A driven wheel of a mobile robot hangs on a trailing arm. Two lugs under the chassis plate hold the arm's pivot; this is one of them.

- The pivot axis lies 66 mm above the floor. The chassis plate is 6 mm thick, with its underside at 157 mm.
- An M10 bolt passes through both lugs and clamps an 82 mm long, 16 mm thick sleeve between them. The arm turns on the sleeve.
- Worst loads on one lug, at the pivot, when the wheel scrubs: 380 N along the robot and 190 N sideways, together.
- Both lugs must land in the same place on every frame, without a measuring step.
- Keep at least 40 mm above the floor.
- 2,000 a year, indoors.

I cut the lug from 8 mm S235 by laser, with no bends. It is 32 mm wide and ends in a half circle about the pivot, which leaves 50 mm to the floor.

A tab, 16 mm wide and 5 mm high, enters a slot in the chassis plate. The slot places the lug's root, and the weld carries the load. With 0.25 mm of play, the slot can't hold the gap at the pivot, 91 mm below. So each pair is welded with a gauge bolted between the lugs, 82.3 mm long, which leaves the sleeve 0.3 mm to go in. The tab stays 1 mm below the plate's top.

Sideways load is the hard case, as it bends the plate the thin way. If one lug took all 190 N over 91 mm, the root would see 17.3 N m on 341 mm³, or 51 MPa. The 380 N along the robot add 25 MPa at the lug's edge. The bolt also bends each lug in by 0.15 mm, to close the 0.3 mm on the sleeve. The sleeve's flat end keeps the lug's eye upright, so this adds up to 6 × 210,000 × 0.15 × 4 / 91² = 91 MPa at the root. Together that is 167 MPa, and S235 yields at 235.

The hole is a plain 10.5 mm. The bolt clamps the sleeve, so nothing turns in the lug and it needs no reaming.

The part in build123d (millimetres):

```python
"""Pivot lug. Drawn about the suspension's pivot, with y up. Its tab locates it in a slot of the chassis plate."""

from build123d import *

CLEAR = {3: 3.4, 4: 4.5, 5: 5.5, 6: 6.6, 6.35: 6.5, 8: 9, 10: 10.5, 16: 16.3, 22: 22.3}  # 22.3 is the hole of IEC 60947-5-1
PLATE_Z = 157
PIVOT_Z = 66
LUG_T = 8
LUG_W = 32
LUG_TAB = (16, 5)

with BuildPart() as plate:
    with BuildSketch():
        Rectangle(LUG_W, PLATE_Z - PIVOT_Z, align=(Align.CENTER, Align.MIN))
        Rectangle(LUG_TAB[0], PLATE_Z - PIVOT_Z + LUG_TAB[1], align=(Align.CENTER, Align.MIN))
        Circle(LUG_W / 2)
    extrude(amount=LUG_T / 2, both=True)
    Hole(CLEAR[10] / 2)

result = plate.part
```
